- Holds a drone's two battery packs, strapped on at the bench, and lifts out with them.
- Datum: the rear face of an upright frame; x aft, y from the centre plane, z from the deck that the tray lies on.
- Frame: 4 mm thick, with a slot at deck level 80.6 mm wide and 4.2 mm high. Above the slot its window is only 68 mm wide.
- Lower pack: 135 x 62 mm, from x -56 to 79. The other lies on it. Together 0.9 kg.
- End stops: 6 mm plates with 40 mm tabs, 1 mm clear of the lower pack.
- Two straps, 20 mm wide, pass under the tray. The deck is open below them from x 9 to 103, 67 mm wide.
- M3 nuts in the deck at x 95, y ±40.
- Load: 140 N forward as a parachute opens.
- 120 a year.

Two screws should be enough to free the packs, so the front end has to hold without any. I cut the tray from 4 mm birch plywood by laser; it slides into the frame's 4.2 mm slot.

There it is 80 mm wide, and the frame's edges hold it down on both sides of the 68 mm window. Slanted corners lead it in. Behind the frame it widens to 92 mm. These shoulders bear on the frame's rear face when the packs surge forward: 140 N on 2 x 5.7 x 4 mm is 3 MPa. At the rear, two 3.2 mm holes meet the nuts.

The strap slots are 23 x 4.5 mm, at the pack's side edges, at x 22 and 60, where the deck is open below. Two slots of 6.2 x 40.2 mm take the end stops. Two windows, 52 x 40 mm, save mass under the pack, where the wood carries little.

CAD program (CadQuery, mm):

```python
"""Battery tray. The packs are strapped to it on the bench.
Here the frame's rear face lies at x = -522; z = 0 is the top of the deck."""

import cadquery as cq

PLY_DECK = 4
PLY_FRAME = 6
TAB_PLAY = 0.1  # each side of a tab in its slot
TRAY_HOLE = 3.2
BATTERY_X = -578
BATTERY = (135, 62, 44)
STRAPS_X = (-500, -462)
STRAP_W = 20
BATTERY_TRAY, BATTERY_SCREWS = ((-590, 31), (-537, 31), (-531, 40), (-522, 40), (-522, 46), (-420, 46)), [(-427, s * 40) for s in (1, -1)]  # x and half width; the 80 mm wide part slides into the frame's slot, and the shoulders stop against the frame's rear face
BATTERY_STOP = (56, 9, 40)
BATTERY_PLAY = 1


def middle(pair):
    return (pair[0] + pair[1]) / 2


BATTERY_END = BATTERY_X + BATTERY[0]
BATTERY_STOPS_X = (BATTERY_X - BATTERY_PLAY - PLY_FRAME, BATTERY_END + BATTERY_PLAY)


def symmetric(half):
    """The corners of a symmetric outline from those of its right half."""
    return [(x, -y) for x, y in half] + list(half[::-1])


straps = (
    cq.Workplane("XY")
    .pushPoints([(x, s * (BATTERY[1] / 2 + 1)) for x in STRAPS_X for s in (1, -1)])
    .rect(STRAP_W + 3, 4.5)
    .extrude(PLY_DECK)
    .edges("|Z")
    .fillet(1)
)

windows = (
    cq.Workplane("XY")
    .pushPoints([(middle(x), 0) for x in ((-568, -516), (-506, -454))])
    .rect(52, 40)
    .extrude(PLY_DECK)
    .edges("|Z")
    .fillet(8)
)

result = (
    cq.Workplane("XY")
    .polyline(symmetric(BATTERY_TRAY))
    .close()
    .extrude(PLY_DECK)
    .cut(straps)
    .pushPoints([(x + PLY_FRAME / 2, 0) for x in BATTERY_STOPS_X])
    .rect(PLY_FRAME + 2 * TAB_PLAY, BATTERY_STOP[2] + 2 * TAB_PLAY)
    .cutBlind(PLY_DECK)
    .cut(windows)
    .pushPoints(BATTERY_SCREWS)
    .circle(TRAY_HOLE / 2)
    .cutBlind(PLY_DECK)
)
```
